- Holds the screw that pushes an engine back along its deck to tighten the drive belts.
- Datum: the deck's top face, under the screw. The deck is 4 mm mild steel.
- Screw: M10 x 90, level, axis 16 mm above the deck, locked by a nut on its front.
- The engine's foot stands 45 mm behind the lug's middle plane and slides 26 mm each way.
- The deck ends 45 mm ahead of the same plane.
- Thrust along the screw: 1.5 kN.
- Engine vibration, oil, wet grass.
- 150 a year.

The thrust tries to tip the lug off the deck, so the foot has to be its strongest section. At 16 mm height 1.5 kN makes 24 Nm. A foot 44 mm wide and 10 mm thick has 733 mm³ of section modulus, which gives 33 MPa and leaves the weld lightly loaded under vibration.

I cut it by laser from 10 mm S235. That thickness also gives the M10 screw a full diameter of thread, so no nut has to be welded on. The thread is drilled and tapped in a jig.

Above the foot the sides taper to 26 mm, with 8 mm corners, enough to back the lock nut. With the engine fully forward there are still 14 mm between foot and lug.

The part in FreeCAD (millimetres):

```python
"""Jack lug. Its origin is the screw that pushes the engine back against its belts, 16 above the deck, in the lug's middle plane.

y points up and z forward.
"""

import FreeCAD as App
import Part
from FreeCAD import Vector

DECK_Z = 320
ENGINE_FEET = [(x, y) for x in (-45, 75) for y in (-115, 115)]  # from the crankshaft
JACK = (ENGINE_FEET[0][0], -400, DECK_Z + 16)
JACK_T = 10

foot = DECK_Z - JACK[2]
top = 14
corners = [(-22, foot), (22, foot), (13, top), (-13, top)]
points = [Vector(x, y, -JACK_T / 2) for x, y in corners]
lug = Part.Face(Part.makePolygon(points + points[:1])).extrude(Vector(0, 0, JACK_T))

# the two upper corners are rounded
upper = [
    e for e in lug.Edges
    if abs(e.CenterOfMass.y - top) < 0.01 and abs(e.CenterOfMass.z) < 0.01
]
lug = lug.makeFillet(8, upper)

lug = lug.cut(Part.makeCylinder(10 / 2, JACK_T + 2, Vector(0, 0, -JACK_T / 2 - 1)))

result = lug
Part.show(result)
```
